A ground stainless shaft of 5.97 mm rocks through 12 degrees some 500 times a shift, and this bearing carries its rear end in a stainless wall 2.5 mm thick with an 8 mm H7 hole. Measured outward from the wall's inner face, the side of the lever on the shaft stands at -1.75 mm and should run with 0.1 mm to spare, while a 17 mm clamp collar on the shaft needs a running face at 5 mm, clear of the wall; inside, the slot's corner leaves room for 11.4 mm round the shaft. The bearing must line up with another one 11 mm away across the slot, from which both are fitted, and takes 190 N radially when the lever is forced down; 50 a year.

Stainless running on stainless tends to gall, so the bearing is phosphor bronze, turned and reamed in one chucking so that bore and barrel share an axis.

The bore is 6 mm, which gives the shaft 0.03 mm play. The barrel is 7.97 mm, a loose fit in the wall. It is bonded while a gauge pin holds both bearings in line, where a press fit would copy any tilt of the thin wall.

A flange 11 mm across and 1.65 mm thick lies against the inside of the wall and leaves the wanted 0.1 mm to the lever. The barrel is 5 mm long, so it passes through the wall and stands 2.5 mm beyond it. The collar therefore runs on bronze and stays off the channel.

The whole bore is 6.65 mm long, and 190 N over 6 × 6.65 mm is under 5 MPa. Both ends have 0.2 mm chamfers.

The model, in CadQuery:

```python
"""Rear bush. Z points outward from the flange's lever side, which lies 1.65 mm inside the wall's inner face."""

import cadquery as cq

BOND = 0.03
EDGE = 0.2
CHANNEL_W = 16
WALL = 2.5
INSIDE_W = CHANNEL_W - 2 * WALL
LEVER_T = 7.5
SHAFT_D = 6
BUSH_D, REAR_FLANGE_D = 8, 11
FLANGE_T = (INSIDE_W - LEVER_T) / 2 - 0.1
REAR_BUSH_L = WALL + 2.5

result = (
    cq.Workplane("XY")
    .circle(REAR_FLANGE_D / 2)
    .extrude(FLANGE_T)
    .faces(">Z")
    .workplane()
    .circle((BUSH_D - BOND) / 2)
    .extrude(REAR_BUSH_L)
    .faces("<Z or >Z")
    .edges()
    .chamfer(EDGE)
    .faces(">Z")
    .workplane()
    .hole(SHAFT_D)
)
```
